Panels on a roller table are pushed sideways against a straight edge, which sets their position for the next machine. Design that edge.

Panels are 300 to 2,400 mm long and 18 to 80 mm thick. Lengths count from the table's stop bar, where every panel begins; the table ends 2,760 mm from it. Three steel arms reach under the edge, at 320, 1,315 and 2,485 mm. Each is bent from 36 x 8 mm flat steel, and the upper of its two screws sits 160 mm below its pad. Each has a flat pad, 6 mm above the rollers' tops, with an M8 thread 8 mm deep. The contact face lies 20 mm in front of these threads.

Belts push a panel with up to 460 N in all. The line should not give by more than 2 mm. Pushing lifts a panel by about 2 mm. Build quantity is 60 a year.

A standard 40 x 40 mm slotted profile gives a straight face as delivered. It is only sawn to 2,760 mm, the table's full run, and drilled. With the threads under its middle, its face lies the required 20 mm in front.

The longest span between arms is 1,170 mm. From the section I work out about 125,000 mm⁴. If the whole 460 N met the middle of that span, freely supported, it would give F L³/48EI = 1.8 mm.

The arms bend too. With 230 N on each, about 170 mm above its upper screw, they give F L³/3EI = 1.2 mm. So on plain arms the line would give about 3 mm, 1 mm too much. I therefore ask the arms' designer for an 8 x 30 mm steel rib on each arm, welded on edge to the upright's outer face, from the bend down past both screws and beside their heads. With these ribs the arms give less than 0.1 mm, and the line at most 1.8 + 0.1 = 1.9 mm, within the 2 mm allowed. The profile stays as it is, and the model below has only the profile.

The slot in the face begins 15.9 mm above the profile's underside, or 22 mm above the rollers. An 18 mm board, lifted by 2 mm, reaches 20 mm, so its edge bears on the plain land below the slot.

Three 9 mm holes run straight down through the profile for long M8 screws. Their heads need large washers to bridge the top slot.

The part in FreeCAD (millimetres):

```python
"""Fence. It starts at the stop bar, y = 0; z = 0 is its middle, 26 above the rollers' tops, and panels meet its +x face.
TABLE_Y and FENCE_ARM_Y count from the machine's own zero, 1560 past the stop bar."""

import FreeCAD as App
import Part
from FreeCAD import Vector

CLEAR = {4: 4.5, 5: 5.5, 6: 6.6, 8: 9, 10: 11, 12: 13.5, 16: 17.5, 20: 22}
BAR = 40  # slot 8 aluminium profile
TABLE_Y = -1600
TABLE_L = 2800
FENCE_ARM_Y = (-1240, -245, 925)
PY = Vector(0, 1, 0)
NZ = Vector(0, 0, -1)


def holes(points, way, d, depth):
    # a quarter turn puts each seam in the open mouth of the slot
    return [Part.makeCylinder(d / 2, depth, p, way).rotated(p, way, 90) for p in points]


def slot_bar(length):
    """Slot 8 profile along y, with solid cores for tapped holes."""
    slot = [(-4.1, 1), (-4.1, -4.3), (-10, -4.3), (-10, -6.5), (-4.5, -12), (4.5, -12), (10, -6.5), (10, -4.3), (4.1, -4.3), (4.1, 1)]
    bar = Part.makeBox(BAR, length, BAR, Vector(-BAR / 2, 0, -BAR / 2))
    bar = bar.makeFillet(3, [e for e in bar.Edges if e.Length > BAR + 1])

    points = [Vector(x, 0, BAR / 2 + z) for x, z in slot]
    groove = Part.Face(Part.makePolygon(points + points[:1])).extrude(PY * length)
    cuts = [groove.rotated(Vector(0, 0, 0), PY, a) for a in (0, 90, 180, 270)]

    c = (BAR - 10) / 2
    cuts += [Part.makeCylinder(2.5, length, Vector(x, 0, z), PY) for x in (-c, c) for z in (-c, c)]
    return bar.cut(cuts)


FENCE_Y, FENCE_L = TABLE_Y + BAR, TABLE_L - BAR


def make_fence():
    fence = slot_bar(FENCE_L)
    return fence.cut(holes([Vector(0, y - FENCE_Y, BAR / 2) for y in FENCE_ARM_Y], NZ, CLEAR[8], BAR))


result = make_fence()
Part.show(result)
```
